A link joins the shoulder crank of a palletizing robot to the tail of its forearm. Both ends turn with 50 mm pins, 1,285 mm apart, and each pin's spacers leave exactly 58 mm for the link between the ears of a fork. The link must carry the pins with it. At work it is pulled with up to 50 kN, and at the drive's peak briefly with 141 kN. In the stretched position the line between the pins passes only 159 mm from the shoulder's axis, 437 mm from the crank's pin, and a hub of 165 mm radius sits on that axis. On the hub's side a bridge of the crank, wider than the link, also comes within 10 mm of the line between the pins, 193 mm from the crank's pin. The side away from the hub is free. We make 60 a year.

A straight link would run into the hub, so this one bows away from it. Its inner edge lies 80 mm outside the pin line and passes the hub with 159 + 80 − 165 = 74 mm to spare. Towards the crank's pin the edge slopes back to the eye, and clears the crank's bridge by about 40 mm.

The bow costs bending, because the pull acts 145 mm from the middle of the section. An I-section 130 mm deep and 54 mm wide, with 13 mm flanges and an 18 mm web, answers that. At 50 kN the inner flange takes about 72 MPa from bending and 15 from the pull; in the two bends, whose inner radius is 170 mm, the bending stress rises to about 85. At 141 kN the sum there nears 285, so the iron must be EN-GJS-500-7, which yields at 320; EN-GJS-400-15 yields at 250 and would not do.

Sand-cast ductile iron gives the curve and the section in one pour. The link is cast flat and drafted both ways from its middle, with a cross rib at half length.

The eyes are 112 mm across and 58 mm wide. Both are bored in one set-up, which keeps the pins parallel and their distance true. An M8 set screw in each eye locks its pin.

The part in build123d (millimetres):

```python
"""Push link."""

import math
from typing import NamedTuple
from build123d import *

LOWER_ARM = 1285
DRAFT, POCKET_DRAFT = 1.2, 6
LEAD_IN = 1
TOOLING_D = 5                # clamping holes in the castings
PIN_D = 50
PUSH_HALF = 29
SCREWS = {3: (0.5, 2.5, 3.4, 5.5, 2.5), 4: (0.7, 3.3, 4.5, 7, 3), 6: (1, 5, 6.6, 10, 5), 8: (1.25, 6.8, 9, 13, 6),
          10: (1.5, 8.5, 11, 16, 8), 12: (1.75, 10.2, 13.5, 18, 10), 16: (2, 14, 17.5, 24, 14)}
DRILL_POINT = 118
Y = Vector(0, 1, 0)
Z = Vector(0, 0, 1)


def polar(r, angle):
    return r * math.cos(math.radians(angle)), r * math.sin(math.radians(angle))


def on_side(points, y, centre=(0, 0)):
    return [Vector(centre[0] + u, y, centre[1] + v) for u, v in points]


def side_plane(y):
    return Plane.XZ.offset(-y)


def around(u, v, r):
    """A node of an outline that passes round a boss; a plain (u, v, r) is a corner rounded by r."""
    return u, v, r, True


def tangent(a, b):
    """The line that leaves circle a and meets circle b, each (centre, signed radius): its two ends."""
    run = b[0] - a[0]
    out = run.normalized().rotate(Axis.Z, -math.degrees(math.acos((a[1] - b[1]) / run.length)))
    return a[0] + out * a[1], b[0] + out * b[1]


def outline(nodes, inset=0, spare=0):
    """A face of lines and arcs through nodes that run anticlockwise, drawn in by inset; its corners bear spare more."""
    spots = [(Vector(n[0], n[1]), n[2] if len(n) > 3 else 0) for n in nodes]
    ways = [(b - a).normalized() for a, b in map(tangent, spots, spots[1:] + spots[:1])]
    wheels = []
    for k, (node, (at, r)) in enumerate(zip(nodes, spots)):
        if not r:
            r = math.copysign(node[2], ways[k - 1].cross(ways[k]).Z)
            at = at + Z.cross(ways[k - 1] + ways[k]) * (r / (1 + ways[k - 1].dot(ways[k])))
        left = r - inset
        small = 2 + spare if r > 0 else -2
        if left / small < 1:
            at, left = at + Z.cross(ways[k - 1] + ways[k]) * ((small - left) / (1 + ways[k - 1].dot(ways[k]))), small
        wheels.append((at, left))
    lines, edges = list(map(tangent, wheels, wheels[1:] + wheels[:1])), []
    for k, (start, end) in enumerate(lines):
        edges += [Edge.make_tangent_arc(lines[k - 1][1], ways[k - 1], start), Edge.make_line(start, end)]
    return Face(Wire(edges))


def lean(height, angle=DRAFT):
    return abs(height) * math.tan(math.radians(angle))


def creases(solid, least=25):
    """The edges at which the surface breaks."""
    faces = {}
    for face in solid.faces():
        for edge in face.edges():
            faces.setdefault(edge, []).append(face)
    return [e for e, f in faces.items() if len(f) == 2 and f[0].normal_at(e @ 0.5).get_angle(f[1].normal_at(e @ 0.5)) > least]


def tapered(face, plane, wide, narrow, angle):
    """A face on plane(wide), drawn out to plane(narrow) with draft."""
    run = plane(narrow).origin - plane(wide).origin
    solid = Solid.extrude(plane(wide) * face, run)
    walls = [f for f in solid.faces() if abs(f.normal_at().dot(run.normalized())) < 0.5]
    return solid.draft(walls, Plane(plane(wide).origin, z_dir=run), angle)


def slab(nodes, start, end, parting, edge=0, inset=0, plane=side_plane):
    """An outline given thickness from start to end, drafted both ways from the parting, with rounded edges."""
    wide = min(max(parting, start), end)
    face = outline(nodes, inset + lean(wide - parting), edge + lean(max(wide - start, end - wide)))
    halves = [tapered(face, plane, wide, h, DRAFT) for h in (start, end) if h != wide]
    solid = (halves[0] + halves[1:]).solid() if halves[1:] else halves[0]
    return solid.fillet(edge, creases(solid)) if edge else solid


def recess(nodes, floor, mouth, inset=0, edge=4):
    """A cast pocket that opens from floor to mouth, with a rounded foot."""
    solid = tapered(outline(nodes, inset, edge + lean(floor - mouth, POCKET_DRAFT)), side_plane, mouth, floor, POCKET_DRAFT)
    return solid.fillet(edge, [e for e in solid.edges() if abs(e.center().Y - floor) < 0.01])


def spun(section, at=Vector(), way=Z):
    """A half section of (radius, height) turned about way."""
    face = Face(Wire.make_polygon([(r, 0, h) for r, h in section]))
    return Plane(at, z_dir=way) * Solid.revolve(face, 360, Axis.Z)


def boss(centre, r, start, end, parting):
    """A drafted round boss across the arm; r is its radius at the parting."""
    levels = [start, parting, end] if start < parting < end else [start, end]
    return spun([(0, start), *((r - lean(h - parting), h) for h in levels), (0, end)], Vector(centre[0], 0, centre[1]), Y)


class Holes(NamedTuple):
    """Like holes: their mouths, the way into the metal, and (diameter, depth) from the mouth down."""
    kind: str
    at: list
    way: Vector
    steps: tuple
    blind: bool = False
    fine: float = 0

    @property
    def pitch(self):
        return self.fine or SCREWS[self.steps[0][0]][0]

    def solids(self):
        section, top = [(0, 0)], 0
        for d, depth in self.steps:
            section += [(d / 2, top, LEAD_IN) if self.kind == "bored" and not top else (d / 2, top), (d / 2, depth)]
            top = depth
        if self.kind == "bored":
            section[1:2] = [(section[1][0] + LEAD_IN, 0), (section[1][0], LEAD_IN)]
        tool = spun([*section, (0, top + self.blind * d / 2 / math.tan(math.radians(DRILL_POINT / 2)))])
        return [Plane(at, z_dir=self.way) * tool for at in self.at]


def bored(at, way, *steps):
    return Holes("bored", at, way, steps)


def drilled(at, way, d, depth):
    return Holes("drilled", at, way, ((d, depth),))


def tapped(at, way, m, depth, through=False):
    pitch, core = SCREWS[m][:2]
    return Holes("tapped", at, way, ((m, depth),) if through else ((m, depth), (core, depth + math.ceil(3 * pitch))), not through)


def tooling(at, way, depth):
    """Holes by which a casting is screwed to the machine's table."""
    return drilled(at, way, TOOLING_D, depth)


def machine(*features):
    """Cuts holes into the part that is being built."""
    add([s for f in features for s in f.solids()], mode=Mode.SUBTRACT)


def eye(centre, y, way, length):
    return bored(on_side([centre], y), way, (PIN_D, length))


def pin_lock(centre, r, angle):
    """The hole of the set screw that keeps a pin in an eye of radius r."""
    out = on_side([polar(1, angle)], 0)[0]
    return tapped([on_side([centre], 0)[0] + out * r], -out, 8, r - PIN_D / 2 + 1, True)


ELBOW = (LOWER_ARM, 0)
PUSH_KNEES, PUSH_RIB, PUSH_WEB = ((272, -80), (252, -210)), 36, 9
PUSH_OUTLINE = [around(0, 0, 52), (*PUSH_KNEES[1], 230), (LOWER_ARM - PUSH_KNEES[1][0], PUSH_KNEES[1][1], 230), around(LOWER_ARM, 0, 52),
                (LOWER_ARM - PUSH_KNEES[0][0], PUSH_KNEES[0][1], 170), (*PUSH_KNEES[0], 170)]
PUSH_PANEL = [(44, -69, 9), (256, -197, 217), ((LOWER_ARM - PUSH_RIB) / 2, -197, 9), ((LOWER_ARM - PUSH_RIB) / 2, -93, 9), (269, -93, 183), (86, 0, 9)]
PUSH_EYES = eye((0, 0), -PUSH_HALF, Y, 2 * PUSH_HALF)._replace(at=on_side([(0, 0), ELBOW], -PUSH_HALF))
PUSH_EYE_R = 56
PUSH_LOCKS = [pin_lock((0, 0), PUSH_EYE_R, 180), pin_lock(ELBOW, PUSH_EYE_R, 0)]
PUSH_TOOLING = tooling(on_side([(110, -50), (600, -145), (LOWER_ARM - 600, -145), (LOWER_ARM - 110, -50)], -PUSH_WEB), Y, 2 * PUSH_WEB)


def other_end(nodes, length):
    return [(length - u, *rest) for u, *rest in nodes[::-1]]


def push_link_casting(stock=0):
    with BuildPart() as link:
        add(slab(PUSH_OUTLINE, 2 - PUSH_HALF, PUSH_HALF - 2, 0, edge=4))
        add([recess(p, s * PUSH_WEB, s * PUSH_HALF) for p in (PUSH_PANEL, other_end(PUSH_PANEL, LOWER_ARM)) for s in (-1, 1)], mode=Mode.SUBTRACT)
        add([boss(at, PUSH_EYE_R, -PUSH_HALF - stock, PUSH_HALF + stock, 0) for at in ((0, 0), ELBOW)])
    return link.part


with BuildPart() as link:
    add(push_link_casting())
    machine(PUSH_EYES, *PUSH_LOCKS, PUSH_TOOLING)

result = link.part
```
